Guidewires of 0.36 to 0.89 mm tend to walk sideways off the rollers that drive them, so 56 mm behind the rollers this part must hold the wire in line sideways, while leaving its height free and letting it be laid in from above. It stands on a 20 mm T-slot crossbar that runs square to the wire; the bar's top is 12.2 mm below the wire's axis, and its slot, 6.2 mm wide, takes M5 hammer nuts. A 5 N pull may come in 10 degrees off line, about 1 N sideways, and the sideways position is set at assembly; three a year.

The wire must touch something hard and smooth, yet the stand only has to reach the right height. I print the stand in PETG and press two ground steel pins, 2 mm across, into reamed holes.

The pins leave 1.2 mm between them, so the thickest wire has 0.3 mm of play. They stand 8 mm above the block and are open at the top. The block ends 1.5 mm below the wire's axis, with its edges chamfered by 1 mm, because the tail may sag onto them.

The pins are staggered by 4 mm along the wire. That leaves 3.1 mm of plastic between their holes. Side by side it would be 1.2 mm.

A 3 mm foot reaches out to one M5 screw, 12 mm from the wire. A key 6 mm wide and 5 mm long sits in the bar's slot, to keep the gate square while it slides along to its setting. With 0.2 mm of play in the slot, it lets the gate turn by 2.4 degrees at most. Clockwise, the way the screw tightens, that narrows the gap between the staggered pins from 1.2 to 1.0 mm, which the 0.89 mm wire still passes. A key 5.6 mm wide would let the gate turn by 7 degrees, and the gap would shrink to 0.7 mm, too little for that wire.

The part in OpenSCAD (millimetres):

```openscad
// Wire guide. Stands on the rear crossbar, keyed in its slot; the wire passes over it, between its two pins.

$fn = 96;
eps = 0.01;

CLEAR_M5 = 5.5;
PROFILE = 20;
HALF = PROFILE / 2;
GATE_KEY_W = 6;  // its play in the 6.2 slot turns the gate by 2.4 degrees at most, which leaves 1.0 between the pins
SHEET = 3;  // thickness of the foot
LOW_BAR_Z = 72;
REAR_BAR_Z = 107;
GUIDE_H = 10;
SPACER_H = 2.5;  // counts toward the wire's height
PIN_PRESS = 0.02;  // of a dowel pin in its reamed hole
ROLLER_D = 30;
NIP = 0.35;  // between the treads, which yield round the wire under the pinch
GATE_GAP = 1.2;
GATE_PIN_D = 2;
GATE_STAGGER = 4;
GATE_DROP = 1.5;
GATE_W = 8;
GATE_L = 10;
GATE_SCREW = 12;
GATE_FOOT = 18;
GATE_KEY_X = [3.5, 8.5];
GATE_KEY_H = 1.2;
IDLER_RISE = 18;
BACKING_T = 1.5;
FLOOR_Z = LOW_BAR_Z + HALF + GUIDE_H + SPACER_H + BACKING_T;
IDLER_Z = FLOOR_Z + IDLER_RISE;
FEED_Z = IDLER_Z + ROLLER_D + NIP;
WIRE_Z = (FEED_Z + IDLER_Z) / 2;
GATE_H = WIRE_Z - GATE_DROP - REAR_BAR_Z - HALF;
GATE_HOLES = [for (side = [-1, 1]) [side * (GATE_GAP + GATE_PIN_D) / 2, -side * GATE_STAGGER / 2]];

FILLET = 2;
CHAMFER = 1;

module side_profile() {
    offset(r = -FILLET) offset(delta = FILLET) {
        square([GATE_FOOT, SHEET]);
        translate([-GATE_W / 2, 0]) square([GATE_W, GATE_H]);
    }
}

module through_hole(d) {
    translate([0, 0, -eps]) cylinder(d = d, h = GATE_H + 2 * eps);
}

module guide() {
    difference() {
        union() {
            rotate([90, 0, 0])
                linear_extrude(GATE_L, center = true) side_profile();
            translate([GATE_KEY_X[0], -GATE_KEY_W / 2, -GATE_KEY_H])
                cube([GATE_KEY_X[1] - GATE_KEY_X[0], GATE_KEY_W, GATE_KEY_H + eps]);
        }

        // the wire's tail may sag over these
        for (side = [-1, 1])
            translate([0, side * GATE_L / 2, GATE_H])
                rotate([45, 0, 0])
                    cube([GATE_W + 2 * eps, CHAMFER * sqrt(2), CHAMFER * sqrt(2)], center = true);

        translate([GATE_SCREW, 0, 0]) through_hole(CLEAR_M5);

        for (p = GATE_HOLES)
            translate(p) through_hole(GATE_PIN_D - PIN_PRESS);
    }
}

guide();
```
